Middle housing of a small servo, 40.7 × 19.8 mm in plan and 21.2 deep, clamped between two covers by 2 mm screws at x ±7.5, y ±18. Heights run from its upper seam, y from mid-length.

Below:
- Motor at y −10.4: 17 mm can, face at −2.4, boss 6 × 1.4, two 1.6 mm face holes at x ±5. Its 4.1 mm pinion turns at 1.0 to 2.6.
- Potentiometer at y 10.4: 9.6 square, 5.5 deep, bush 5 × 2.5, 3 mm shaft pointing up; held by the washer head of a 2 × 5 screw at y 3.5.
- Board 15.6 wide, top at −20.4.
- Lead's rubber grommet in the end wall at +y, centred at −22: neck 5.7 × 2.9, squeezed in a notch shared with the bottom cover.

Above:
- 1.5 mm gear pins at y −1.2 and −10.4.
- First pin's gear: 15.5 across, at 1.2 to 2.2, fitted from above.
- Second pin's gear: hollow, 7.4 wide inside up to 5.8.
- Ball bearing 6 × 10 × 2.5 at y 10.4, from 3.2; outer ring turns, 90 N sideways.

Pin, motor and bearing centres within 0.02 mm once the mould is corrected, since the output gear, on the bearing, binds when it stands 0.027 mm too close to the first pin, and the other gears at 0.055 mm. 100,000 a year.

One moulding has to set the gear centres, so motor, pins and bearing all sit on a single 1.1 mm deck. Glass-filled PBT keeps those centres steady in damp, and 100,000 a year pays for the mould.

The second pin stands right above the motor's pinion. A hood bridges the pinion and carries the pin, inside the hollow gear. It is open toward the first gear so that they mesh, and the pin's boss has a flat that the first gear passes by 0.1 mm on its way down. The core forms the hood's room through the deck.

The bearing presses onto a hollow post with eight lands, 0.02 mm tight a side, and the potentiometer's shaft passes through. A 6.8 mm pedestal with a flared foot sees 90 × 3.55 / 29 = 11 MPa, and crossed ribs stiffen the deck below.

Four crush ribs grip the motor's can, a ring centres its boss, and two pegs in its face holes take the torque. Two smaller pegs locate the board.

The model, in FreeCAD:

```python
"""Middle case."""

import math
import FreeCAD as App
import Part
from FreeCAD import Vector

LENGTH = 40.7
WIDTH = 19.8
CORNER = 1.2
BOTTOM_H, MIDDLE_H = 5.4, 21.2
WALL_DRAFT, DRAFT, SHUT_DRAFT = 0.5, 1, 3
EDGE, ROOT, LEAD = 0.2, 0.4, 0.2  # radius of outside edges and of inside corners; lead-in chamfer
LAP_PLAY = 0.1  # a side, in both seams
CRUSH, SEAT_GAP = 0.04, 0.05  # a side: interference where a rib, a thin wall or nylon gives; the gap between
BEARING_CRUSH, PIN_CRUSH = 0.02, 0.015  # less in a stiff boss: on a ball bearing; on a gear pin or the motor's boss
CRUSH_R, CRUSH_LEAD = 0.3, 0.6  # a round rib, and the taper at its tip
SCREW_X, SCREW_Y = 7.5, 18
SCREW_HEAD_H = 1.4
SCREW_SEAT_H = 0.8
SCREW_HOLE, SCREW_PILOT, HIGH_BOSS_R, LOW_BOSS_R = 2.1, 1.7, 2, 1.9
BOTTOM_Z = SCREW_HEAD_H - SCREW_SEAT_H  # it stands on its screw heads
SEAM_Z = BOTTOM_Z + BOTTOM_H + MIDDLE_H
GEAR_MODULE = 0.4
PINION_2, WHEEL_3 = 9, 37  # teeth
PINION_3, OUTPUT_WHEEL = 16, 42
OUTPUT_Y = 10.4
MIDDLE_Y = OUTPUT_Y - GEAR_MODULE * (OUTPUT_WHEEL + PINION_3) / 2
FAR_Y = MIDDLE_Y - GEAR_MODULE * (WHEEL_3 + PINION_2) / 2
END_PLAY = 0.1
BREAK = 0.1
PIN_D = 1.5
MIDDLE_PIN_Z = -1.7
FAR_PIN_Z = 4.2
WHEEL_1_Z = 1.2
WHEEL_2_Z = 2.8
HAT_ROOM_H = 3
PINION_2_Z = WHEEL_2_Z + HAT_ROOM_H
OUTPUT_Z = 3.2
BEARING_BORE = 6
BEARING_H = 2.5
TOP_LAP = 0.8
PIN_BOSS_D = 3.8
MIDDLE_WALL = 1.1
RIM_H, RIM_W, FLOOR_Z, UNDER_Z = 0.7, 0.9, 0.2, -0.9
WAIST_Z = -6  # the screw holes narrow to here from both ends
HOOD_R, HOOD_ROOM_R, HOOD_ROOF_Z, HOOD_TOP_Z, HOOD_MOUTH = 3.4, 2.25, 3.1, 4.1, 0.9
FAR_BOSS_FLAT = 1.35  # gear 1 passes it on its way down the middle pin
PEDESTAL_D, PEDESTAL_FLARE, POST_HOLE, POST_AF, BUSH_BOSS_D = 6.8, 0.7, 3.3, 5.8, 7.6
RIB_T, PARTITION_H, GUIDE_H, GUIDE_L = 1.1, 9, 3, 7
BOARD_RIB_X, BOARD_RIB_T, PEG_X, PEG_D = 6.4, 1.4, 7.4, 0.9  # two ribs seat the board, and their pegs locate it
BOTTOM_WALL = 1.75
LIP_IN = 0.95
LIP_H = 0.8
MOTOR_Z = -2.4
MOTOR_D = 17
CAN_L = 16
MOTOR_BOSS_D = 6
MOTOR_HOLE_X = 5
MOTOR_HOLE_D = 1.6
CAP_H = 1.2
STANDOFF_H = 0.8
MOTOR_L = CAN_L + CAP_H + STANDOFF_H
POT_W = 9.6
POT_H = 5.5
POT_BUSH_D = 5
POT_BUSH_H = 2.5
POT_Z = UNDER_Z - POT_BUSH_H - END_PLAY  # its bush ends under the gear deck, and leaves the post's root whole
POT_SCREW_Y = 3.5
POT_BOSS_D = 4
POT_PINCH = 0.2  # the boss is this much shorter, so that the screw's head seats on the potentiometer
BOARD_T = 1
BOARD_Z = SEAM_Z + MOTOR_Z - MOTOR_L - BOARD_T  # its underside, above the floor
WIRE_D = 1.2
LEAD_Z = BOARD_Z - WIRE_D / 2
NOTCH = (5.4, 2.6)
SCREWS = [(sx * SCREW_X, sy * SCREW_Y) for sx in (-1, 1) for sy in (-1, 1)]


def lean(height, taper=WALL_DRAFT):
    """How far a drafted wall moves in over a height."""
    return height * math.tan(math.radians(taper))


def round_end(feature, z, edge):
    """Round the edges of the face at height z."""
    return feature.makeFillet(edge, [e for e in feature.Edges if abs(e.CenterOfMass.z - z) < 1e-6])


def disc(y, radius, z0, z1, taper=DRAFT, edge=0, x=0):
    """A round drafted pad from z0 to z1, up or down, with the edge of its far face rounded."""
    height = abs(z1 - z0)
    way = Vector(0, 0, math.copysign(1, z1 - z0))
    feature = Part.makeCone(radius, radius - lean(height, taper), height, Vector(x, y, z0), way)
    return round_end(feature, z1, edge) if edge else feature


def flatted_disc(y, radius, flat, z0, z1, taper=DRAFT):
    """A round drafted pad that is cut off toward +y, so far from its centre."""
    near, far = y + flat, y + 2 * radius
    section = [
        Vector(-radius, near, z0),
        Vector(-radius, near - lean(abs(z1 - z0), taper), z1),
        Vector(-radius, far, z1),
        Vector(-radius, far, z0),
    ]
    offcut = Part.Face(Part.makePolygon(section + section[:1])).extrude(Vector(2 * radius, 0, 0))
    return disc(y, radius, z0, z1, taper).cut(offcut)


def rounded_rectangle(width, length, corner, centre, inset=0):
    """The wire of a rounded rectangle, set in on all sides."""
    dx, dy = width / 2 - corner, length / 2 - corner
    arcs = []
    for sx, sy, start in ((1, 1, 0), (-1, 1, 90), (-1, -1, 180), (1, -1, 270)):
        middle = centre + Vector(sx * dx, sy * dy, 0)
        arcs.append(Part.makeCircle(corner - inset, middle, Vector(0, 0, 1), start, start + 90))
    edges = []
    for arc, after in zip(arcs, arcs[1:] + arcs[:1]):
        edges += [arc, Part.makeLine(arc.valueAt(arc.LastParameter), after.valueAt(after.FirstParameter))]
    return Part.Wire(edges)


def panel(width, y0, y1, corner, z0, z1, taper=DRAFT, edge=0, x=0):
    """A drafted pad from z0 to z1 on a rounded rectangle from y0 to y1, with the edges of its far face rounded."""
    y, length = (y0 + y1) / 2, abs(y1 - y0)
    near = rounded_rectangle(width, length, corner, Vector(x, y, z0))
    far = rounded_rectangle(width, length, corner, Vector(x, y, z1), lean(abs(z1 - z0), taper))
    feature = Part.makeLoft([near, far], True, True)
    return round_end(feature, z1, edge) if edge else feature


def outline(z0, z1, inset=0, corner=CORNER, taper=WALL_DRAFT, edge=0):
    """A drafted pad on the case's plan, set in on all sides."""
    half = LENGTH / 2 - inset
    return panel(WIDTH - 2 * inset, -half, half, corner, z0, z1, taper, edge)


def room(inset, boss, mouth, floor, taper=WALL_DRAFT, root=ROOT):
    """A room of the case, to be cut away: it leaves the walls, and a screw boss that fills each corner."""
    boss_r = boss + lean(abs(floor - mouth), taper)
    bosses = []
    for screw_x, screw_y in SCREWS:
        x, y = screw_x + math.copysign(boss_r, screw_x), screw_y + math.copysign(boss_r, screw_y)
        bosses.append(panel(4 * boss_r, y - 2 * boss_r, y + 2 * boss_r, boss_r, floor, mouth, taper, x=x))
    hollow = outline(mouth, floor, inset, taper=taper).cut(bosses)
    return hollow.makeFillet(root, [e for e in hollow.Edges if abs(e.CenterOfMass.z - mouth) > 0.01])


def revolved(points):
    """A round piece about z, from the (radius, z) points of its half section."""
    section = [Vector(r, 0, z) for r, z in points]
    return Part.Face(Part.makePolygon(section + section[:1])).revolve(Vector(0, 0, 0), Vector(0, 0, 1), 360)


def regular_prism(apothem, sides, z0, z1, rotation=0):
    """A regular prism about z, sized to its flats."""
    radius = apothem / math.cos(math.pi / sides)
    angles = [math.radians(rotation + i * 360 / sides) for i in range(sides)]
    points = [Vector(radius * math.cos(a), radius * math.sin(a), z0) for a in angles]
    return Part.Face(Part.makePolygon(points + points[:1])).extrude(Vector(0, 0, z1 - z0))


def socket(diameter, mouth, floor, lead=LEAD):
    """A round hole from mouth to floor along z, with a lead-in chamfer, to be cut away."""
    r, way = diameter / 2, math.copysign(1, floor - mouth)
    return revolved([(0, mouth), (r + lead, mouth), (r, mouth + way * lead), (r, floor), (0, floor)])


def gripping_socket(diameter, flats, mouth, floor, lead=LEAD, crush=PIN_CRUSH):
    """A moulded seat along z that holds a round part between flats, with a lead-in, to be cut away."""
    grip, bore = diameter / 2 - crush, diameter / 2 + SEAT_GAP
    start, way = Vector(0, 0, mouth), Vector(0, 0, math.copysign(1, floor - mouth))
    hole = Part.makeCylinder(bore, abs(floor - mouth), start, way)
    hole = hole.common(regular_prism(grip, flats, mouth, floor, 90 + 180 / flats))
    cone = Part.makeCone(bore + lead, grip - crush, lead + SEAT_GAP + 2 * crush, start, way)
    return hole.fuse(cone).removeSplitter()


def pin_socket(mouth, floor):
    """A gear pin's seat, between three flats."""
    return gripping_socket(PIN_D, 3, mouth, floor, BREAK)


def crush_rib(foot, tip):
    """A round rib along z that tapers away toward its tip."""
    full = tip + math.copysign(CRUSH_LEAD, foot - tip)
    return revolved([(0, foot), (CRUSH_R, foot), (CRUSH_R, full), (CRUSH_R / 2, tip), (0, tip)])


def cross_rib(y, end):
    """A rib of the middle case from wall to wall, down to end."""
    return panel(WIDTH - MIDDLE_WALL, y - RIB_T / 2, y + RIB_T / 2, EDGE, UNDER_Z, end, WALL_DRAFT)


def bearing_post(top):
    """An octagon whose corners are rounded off to lands that grip the bearing's bore."""
    land, lead = BEARING_BORE / 2 + BEARING_CRUSH, 1.5 * LEAD
    post = revolved([(0, OUTPUT_Z), (land, OUTPUT_Z), (land, top - lead), (land - lead, top), (0, top)])
    return post.common(regular_prism(POST_AF / 2, 8, OUTPUT_Z, OUTPUT_Z + BEARING_H))


def pinion_room():
    """The room under the hood, which the mould's core forms through the deck."""
    return disc(FAR_Y, HOOD_ROOM_R + lean(HOOD_ROOF_Z - UNDER_Z, SHUT_DRAFT), UNDER_Z, HOOD_ROOF_Z, SHUT_DRAFT)


rebate_z = LIP_H - MIDDLE_H

# Walls, the rim that enters the top cover, and the gear deck inside it
case = outline(-MIDDLE_H, 0)
case = case.fuse(outline(0, RIM_H, TOP_LAP + LAP_PLAY, CORNER / 2, SHUT_DRAFT, EDGE / 2)).removeSplitter()
case = case.cut(room(TOP_LAP + LAP_PLAY + RIM_W, HIGH_BOSS_R, RIM_H, FLOOR_Z, DRAFT))

# Lower compartment, and the rebate for the bottom cover's lip
case = case.cut(outline(-MIDDLE_H, rebate_z, LIP_IN - LAP_PLAY, CORNER / 2))
case = case.cut(room(MIDDLE_WALL, LOW_BOSS_R, rebate_z, UNDER_Z))
for mouth in (rebate_z, RIM_H):
    hole_r = SCREW_HOLE / 2 + lean(abs(mouth - WAIST_Z))
    case = case.cut([disc(y, hole_r, mouth, WAIST_Z, WALL_DRAFT, x=x) for x, y in SCREWS])
notch_corner = Vector(-NOTCH[0] / 2, LENGTH / 2 - BOTTOM_WALL, LEAD_Z - SEAM_Z - NOTCH[1] / 2)
case = case.cut(Part.makeBox(NOTCH[0], 2 * BOTTOM_WALL, NOTCH[1], notch_corner))

# Motor pocket: four ribs grip the can, a ring centres its boss, two pegs in its face holes take the torque
case = case.fuse(cross_rib(MIDDLE_Y, UNDER_Z - PARTITION_H)).removeSplitter()
rib_r = MOTOR_D / 2 - CRUSH + CRUSH_R
for x, y in ((rib_r, 0), (0, rib_r), (-rib_r, 0), (0, -rib_r)):
    rib = crush_rib(UNDER_Z, UNDER_Z - PARTITION_H + LEAD)
    case = case.fuse(rib.translated(Vector(x, FAR_Y + y, 0)))
case = case.fuse(disc(FAR_Y, MOTOR_BOSS_D / 2 + MIDDLE_WALL, UNDER_Z, MOTOR_Z))
for side in (-1, 1):
    x = side * MOTOR_HOLE_X
    case = case.fuse(disc(FAR_Y, MOTOR_HOLE_D - EDGE, UNDER_Z, MOTOR_Z, x=x)).removeSplitter()
    case = case.fuse(disc(FAR_Y, MOTOR_HOLE_D / 2 - LAP_PLAY, MOTOR_Z, MOTOR_Z - 1, SHUT_DRAFT, EDGE, x))
case = case.removeSplitter()
case = case.cut(gripping_socket(MOTOR_BOSS_D, 6, MOTOR_Z, UNDER_Z).translated(Vector(0, FAR_Y, 0)))

# Hood over the motor's pinion, open toward gear 1; it carries the far pin
case = case.fuse(flatted_disc(FAR_Y, HOOD_R, HOOD_MOUTH, FLOOR_Z, HOOD_TOP_Z)).removeSplitter()
case = case.cut(pinion_room())
far_boss = flatted_disc(FAR_Y, PIN_BOSS_D / 2, FAR_BOSS_FLAT, HOOD_ROOF_Z, PINION_2_Z - END_PLAY, WALL_DRAFT)
case = case.fuse(far_boss).removeSplitter()
case = case.cut(pin_socket(PINION_2_Z - END_PLAY, FAR_PIN_Z).translated(Vector(0, FAR_Y, 0)))

# Post for the lower bearing, with eight lands, on a flared pedestal
flare, post_top = PEDESTAL_D / 2 + PEDESTAL_FLARE, OUTPUT_Z + BEARING_H - END_PLAY
case = case.fuse(Part.makeCone(flare, PEDESTAL_D / 2, PEDESTAL_FLARE, Vector(0, OUTPUT_Y, FLOOR_Z)))
case = case.fuse(disc(OUTPUT_Y, PEDESTAL_D / 2, FLOOR_Z + PEDESTAL_FLARE, OUTPUT_Z, WALL_DRAFT))
case = case.fuse(bearing_post(post_top).translated(Vector(0, OUTPUT_Y, 0))).removeSplitter()

# The potentiometer's seat under it: a boss, braced to the walls and the partition by crossed ribs
case = case.fuse(disc(OUTPUT_Y, BUSH_BOSS_D / 2, UNDER_Z, POT_Z)).removeSplitter()
case = case.fuse(cross_rib(OUTPUT_Y, POT_Z)).removeSplitter()
long_rib = panel(RIB_T, MIDDLE_Y, (LENGTH - MIDDLE_WALL) / 2, EDGE, UNDER_Z, POT_Z, WALL_DRAFT)
case = case.fuse(long_rib).removeSplitter()
case = case.fuse(disc(POT_SCREW_Y, POT_BOSS_D / 2, UNDER_Z, POT_Z - POT_H + POT_PINCH)).removeSplitter()
case = case.cut(socket(SCREW_PILOT, POT_Z - POT_H + POT_PINCH, UNDER_Z).translated(Vector(0, POT_SCREW_Y, 0)))
case = case.cut(socket(POT_BUSH_D + LAP_PLAY, POT_Z, UNDER_Z).translated(Vector(0, OUTPUT_Y, 0)))
case = case.cut(disc(OUTPUT_Y, POST_HOLE / 2 + lean(post_top - UNDER_Z), UNDER_Z, post_top, WALL_DRAFT))

# Guides beside the potentiometer, and the ribs and pegs that carry the board
guide_x, wall_x = POT_W / 2 + LAP_PLAY + RIB_T / 2, (WIDTH - MIDDLE_WALL) / 2
for side in (-1, 1):
    guide = panel(RIB_T, OUTPUT_Y - GUIDE_L / 2, OUTPUT_Y + GUIDE_L / 2, 0.3,
                  UNDER_Z, POT_Z - GUIDE_H, WALL_DRAFT, EDGE, side * guide_x)
    case = case.fuse(guide).removeSplitter()
    for inner, thick, end in ((guide_x, RIB_T, POT_Z - GUIDE_H + EDGE),
                              (BOARD_RIB_X - lean(MIDDLE_H), BOARD_RIB_T, rebate_z)):
        rib = panel(wall_x - inner, OUTPUT_Y - thick / 2, OUTPUT_Y + thick / 2, 0.3,
                    UNDER_Z, end, WALL_DRAFT, x=side * (inner + wall_x) / 2)
        case = case.fuse(rib).removeSplitter()
    peg = disc(OUTPUT_Y, PEG_D / 2, rebate_z, -MIDDLE_H, DRAFT, 1.5 * EDGE, side * PEG_X)
    case = case.fuse(peg).removeSplitter()

# Boss for the middle pin
case = case.fuse(disc(MIDDLE_Y, PIN_BOSS_D / 2, FLOOR_Z, WHEEL_1_Z - END_PLAY)).removeSplitter()
case = case.fuse(disc(MIDDLE_Y, PIN_BOSS_D / 2, UNDER_Z, MOTOR_Z)).removeSplitter()
case = case.cut(pin_socket(WHEEL_1_Z - END_PLAY, MIDDLE_PIN_Z).translated(Vector(0, MIDDLE_Y, 0)))

result = case.removeSplitter()
Part.show(result)
```
